Everything in the robot's nodding head hangs on this frame. Datum: tilt axis at the robot's middle; x left, y back, z up.

- Neck: a barrel of radius 22, to x ±29.5. Pivot bushes, 8 mm body, 12 mm flange seated at x ±34.
- Tilt motor: face at x 36.5, 8 mm nose at (y 0, z 31.5), screws at (y -13, z 31.5), (13, 17.5). Its pinion runs above the barrel, at x 20.5 to 26.5.
- Main board, back at y -55.9: screws (x ±44, z 20 and 72).
- Screen's steel plate, back at y -63: screws (±52, 5.2), (±40, 86.8).
- Side shells at x ±44: screws (y -37.5 and 3.5, z 47).
- End stops, on a horn of the neck at x -17.4 to -19.8, z 34: looking up it arrives at y -22, flat to the front; looking down, its back needs a 4 mm steel pin at y 13.6.

The head weighs 0.5 kg; the drive slips at 0.6 N m. 30,000 a year.

The neck fills the middle, so the frame straddles it: an upright plate at y -48, 2 mm thick, with two 2.5 mm cheeks running back on either side of the barrel. They stand 0.6 clear of it at the axis and end in round hubs with 7.95 bores, which grip the bushes.

A crossbar ties the cheeks together and reaches back to y -22, where a pad meets the horn. At the drive's limit the stop takes 0.6 / 0.034 = 18 N. The steel pin is pressed into an 8 mm boss on the right cheek.

Tubes and posts reach forward to the steel plate and the board, and a window 46 x 36 passes the leads. Posts on the cheeks carry the side shells. Their tapered ends centre each shell before its screw goes in.

I mould it in PC-ABS, tougher than plain ABS for the thin cheeks. The tool opens forward, and two slides form the cheeks' outer faces.

The model, in build123d:

```python
"""Head frame."""

import math
from build123d import *

def rect(u0, u1, v0, v1, radius=0):
    """The corners of a rectangle, each with its radius, counterclockwise."""
    return ((u0, v0, radius), (u1, v0, radius), (u1, v1, radius), (u0, v1, radius))


def both_sides(*half):
    """The corners of a symmetric outline, from those of its right half, bottom to top."""
    return (*half, *((-u, v, radius) for u, v, radius in half[::-1] if u))


DRAFT = 0.6
SHUT_OFF = 3  # draft of the cheeks' lower edges, along which the mould's halves shut on each other
CORNER = 1  # inside radius between two walls of 2; outside it is one wall more
PILOT, CLEAR, BOSS_D, WELL_D, TUBE_D = 2.1, 2.9, 5.4, 5.6, 8.2  # for thread-forming screws of 2.6
POST_D = 6.6
FAR = 200  # beyond the whole part
PIN_D = 4
PIN_PRESS = 3.96
PINION_TEETH = 15
NECK_FOOT_Z = 86
PIVOT_Y = 9
PIVOT_Z = 133
TILT_DOWN = 10
TILT_UP = 25
TOWER_X, TOWER_Y, TOWER_TOP = 20.4, 9, 148
STOP_TILT, STOP_Y, STOP_Z = TILT_UP + 3, -22, 34  # looking up, the head frame's crossbar meets the neck frame's horn here
NOD_TILT = TILT_DOWN + 1.5
NOD_PIN_X = -38
MODULE = 1
SECTOR_TEETH = 48
TILT_AXIS = MODULE * (PINION_TEETH + SECTOR_TEETH) / 2
TILT_MOTOR_X = 36.5
TILT_SCREWS = ((-13, TILT_AXIS), (13, 17.5))
CHEEK_X0, CHEEK_X1, HUB_X, HUB_R = 30.1, 32.6, 34, 21
BEZEL_SCREWS = ((-52, 5.2), (52, 5.2), (-40, 86.8), (40, 86.8))
STEEL = 1
STEEL_Y = -64
BEZEL_SEAT = 1.8
HEAD_FRAME_Y, FRAME_FOOT, CHEEK_HEEL = -48, 12, -44.7  # the head frame's plate: its face, its lower edge, and where the cheeks' lower edges start to lean
MAIN_Y = -55.9
MAIN_SCREWS = tuple((x, z) for x in (-44, 44) for z in (20, 72))
EAR_Y = -17
EAR_Z = 47
SHELL_SCREWS, SHELL_SCREW_X = ((EAR_Y - 20.5, EAR_Z), (EAR_Y + 20.5, EAR_Z)), 44
SPIGOT_D, SPIGOT_LENGTH, SPIGOT_ANGLE = 4.4, 2, 28  # the cone on each post, which finds the shell's tube


def spot(axis, u, v, level):
    return Vector({"X": (level, u, v), "Y": (u, level, v), "Z": (u, v, level)}[axis])


def contour(corners, level=0, axis="Z", grow=0.0):
    """Lines and arcs round the corners (u, v, radius), grown all round, in a plane across the axis."""
    points, turns = [Vector(u, v) for u, v, _ in corners], []
    for k, p in enumerate(points):
        a, b = (p - points[k - 1]).normalized(), (points[(k + 1) % len(points)] - p).normalized()
        turn = math.atan2(a.cross(b).Z, a.dot(b))
        out = Vector((a + b).Y, -(a + b).X).normalized()
        p, way = p + out * (grow / math.cos(turn / 2)), math.copysign(1, turn)
        radius = corners[k][2] and max(corners[k][2] + grow * way, 0.3)
        leg, sag = radius * math.tan(abs(turn) / 2), radius * (1 / math.cos(turn / 2) - 1)
        turns.append([spot(axis, q.X, q.Y, level) for q in (p - a * leg, p - out * (way * sag), p + b * leg)])
    edges = []
    for k, turn in enumerate(turns):
        edges.append(Edge.make_line(turns[k - 1][2], turn[0]))
        edges += [Edge.make_three_point_arc(*turn)] if corners[k][2] else []
    return Wire(edges)


def block(corners, start, end, axis="X", draft=0.0, grow=0.0):
    """An outline extruded from start to end; with draft, it narrows toward the end."""
    first = contour(corners, start, axis, grow)
    if not draft:
        return Solid.extrude(Face(first), spot(axis, 0, 0, end - start))
    return Solid.make_loft([first, contour(corners, end, axis, grow - abs(end - start) * math.tan(math.radians(draft)))], ruled=True)


def pins(places, d, tip, root, axis="X", draft=DRAFT):
    """Bosses or holes of diameter d at the tip, which widen by the draft toward the root."""
    length, planes = abs(root - tip), [Plane(spot(axis, *place, tip), z_dir=spot(axis, 0, 0, root - tip)) for place in places]
    if not draft:
        return [Solid.make_cylinder(d / 2, length, plane) for plane in planes]
    return [Solid.make_cone(d / 2, d / 2 + length * math.tan(math.radians(draft)), length, plane) for plane in planes]


def holes(places, d, start, end, axis="X"):
    return pins(places, d, start, end, axis, 0)


def pilots(places, mouth, bottom, axis="X"):
    """Holes for thread-forming screws, with draft."""
    return pins(places, PILOT - lean(abs(mouth - bottom)), bottom, mouth, axis)


def cut(*tools):
    add(list(tools), mode=Mode.SUBTRACT)


def lean(length, degrees=DRAFT):
    return length * math.tan(math.radians(degrees))


def lead_in(places, d, mouth, way, size=0.5, axis="X"):
    """The chamfer of a hole of diameter d, which runs that way from its mouth."""
    return pins(places, d - 0.2, mouth + way * (size + 0.1), mouth - way * 0.1, axis, 45)


def horn_side():
    """The outline of the horn. Its front slopes as the crossbar does when they meet."""
    low, high = ((Pos(0, PIVOT_Y, PIVOT_Z) * Rot(-STOP_TILT, 0, 0) * Pos(0, STOP_Y, STOP_Z + k * 5)).position for k in (-1, 1))
    half = TOWER_Y - lean(TOWER_TOP - NECK_FOOT_Z)
    return ((PIVOT_Y - half, TOWER_TOP, 0), (PIVOT_Y + half, TOWER_TOP, 0), (high.Y + 4, high.Z, 0), (high.Y, high.Z, 0), (low.Y, low.Z, 0))


def nod_pin():
    """Where the pin stands in the head, which touches the horn's back at the end of the nod."""
    foot, top = ((Rot(-NOD_TILT, 0, 0) * Pos(0, y - PIVOT_Y, z - PIVOT_Z)).position for y, z, _ in horn_side()[1:3])
    slope = (top.Y - foot.Y) / (top.Z - foot.Z)
    return foot.Y + slope * (STOP_Z - foot.Z) + PIN_D / 2 * math.hypot(1, slope), STOP_Z


def between_cheeks(grow=0.0):
    """The room between the head frame's cheeks, which opens toward the back."""
    return block(both_sides((CHEEK_X0 - lean(60) + grow, -60, 0), (CHEEK_X0 + lean(60) + grow, 60, 0)), -FAR, FAR, "Z")


back, steel = HEAD_FRAME_Y + 2, STEEL_Y + STEEL
cheek = ((back - 1, FRAME_FOOT, 0), (CHEEK_HEEL, FRAME_FOOT, 0), (-HUB_R, FRAME_FOOT - lean(-HUB_R - CHEEK_HEEL, SHUT_OFF), 2), (-HUB_R, -HUB_R, HUB_R - 0.1), (HUB_R, -HUB_R, HUB_R - 0.1), (HUB_R, 54, 12), (back - 1, 54, 0))
with BuildPart() as frame:
    add(block(cheek, -CHEEK_X1, CHEEK_X1) - between_cheeks())
    add(block(both_sides((44, FRAME_FOOT, 2), (46.5, -0.3, 3), (57.5, -0.3, 4), (57.5, 11, 3), (49, 17, 3), (49, 78, 3), (44.5, 92, 4)), HEAD_FRAME_Y, back, "Y")
        & block(both_sides((60, -60, 0), (60, back - lean(60 - CHEEK_X0), 0), (CHEEK_X0, back, 0)), -FAR, FAR, "Z"))  # its wings have draft for the slides
    add([block(rect(-CHEEK_X0 - 1, CHEEK_X0 + 1, STOP_Z - 1.3, STOP_Z + 1.3), back, STOP_Y, "Y", DRAFT),
         block(rect(0.5 - TOWER_X, 3.1 - TOWER_X, STOP_Z - 4, STOP_Z + 4), back, STOP_Y, "Y", DRAFT)])  # crossbar, with a pad for the horn
    roots = [e for e in frame.edges() if abs(e.center().Y - back) < 0.1 and abs(e.center().X) < CHEEK_X1 + 0.1 and FRAME_FOOT + 1 < e.center().Z < 53]
    fillet(roots + [e for e in frame.edges() if abs(e.center().Y - (back + STOP_Y) / 2) < 0.1 and abs(e.center().Z - STOP_Z) < 2], CORNER)  # at the plate, and along the crossbar
    add(pins(BEZEL_SCREWS, TUBE_D, steel, HEAD_FRAME_Y, "Y") + pins(MAIN_SCREWS, BOSS_D, MAIN_Y, HEAD_FRAME_Y, "Y"))
    cut(*pins(BEZEL_SCREWS, WELL_D, steel + BEZEL_SEAT, back, "Y"), *holes(BEZEL_SCREWS, CLEAR, steel, back, "Y"), *pilots(MAIN_SCREWS, MAIN_Y, HEAD_FRAME_Y, "Y"))
    cut(block(rect(-23, 23, STOP_Z + 6, 76, 5), HEAD_FRAME_Y, back, "Y"))
    for k in (-1, 1):
        add(Solid.make_cone(HUB_R - 0.5, HUB_R - 6, HUB_X - CHEEK_X1, Plane((k * CHEEK_X1, 0, 0), z_dir=(k, 0, 0))))  # hubs
        shoulder = k * (SHELL_SCREW_X - SPIGOT_LENGTH)
        add(pins(SHELL_SCREWS, POST_D, shoulder, k * CHEEK_X1) + pins(SHELL_SCREWS, SPIGOT_D, k * SHELL_SCREW_X, shoulder, draft=SPIGOT_ANGLE))
        cut(*pilots(SHELL_SCREWS, k * SHELL_SCREW_X, k * CHEEK_X1))
    add(pins(TILT_SCREWS, BOSS_D, TILT_MOTOR_X, CHEEK_X1) + pins([(0, TILT_AXIS)], 11.4, TILT_MOTOR_X, CHEEK_X1))
    add(pins([nod_pin()], 8, NOD_PIN_X, -CHEEK_X1))
    cut(*holes([nod_pin()], PIN_PRESS, NOD_PIN_X, 1 - CHEEK_X0), *lead_in([nod_pin()], PIN_PRESS, NOD_PIN_X, 1, 0.3))
    cut(*holes([(0, 0)], 7.95, -HUB_X, HUB_X), *pilots(TILT_SCREWS, TILT_MOTOR_X, CHEEK_X0 - 1), *holes([(0, TILT_AXIS)], 8.1, 0, FAR))

result = frame.part
```
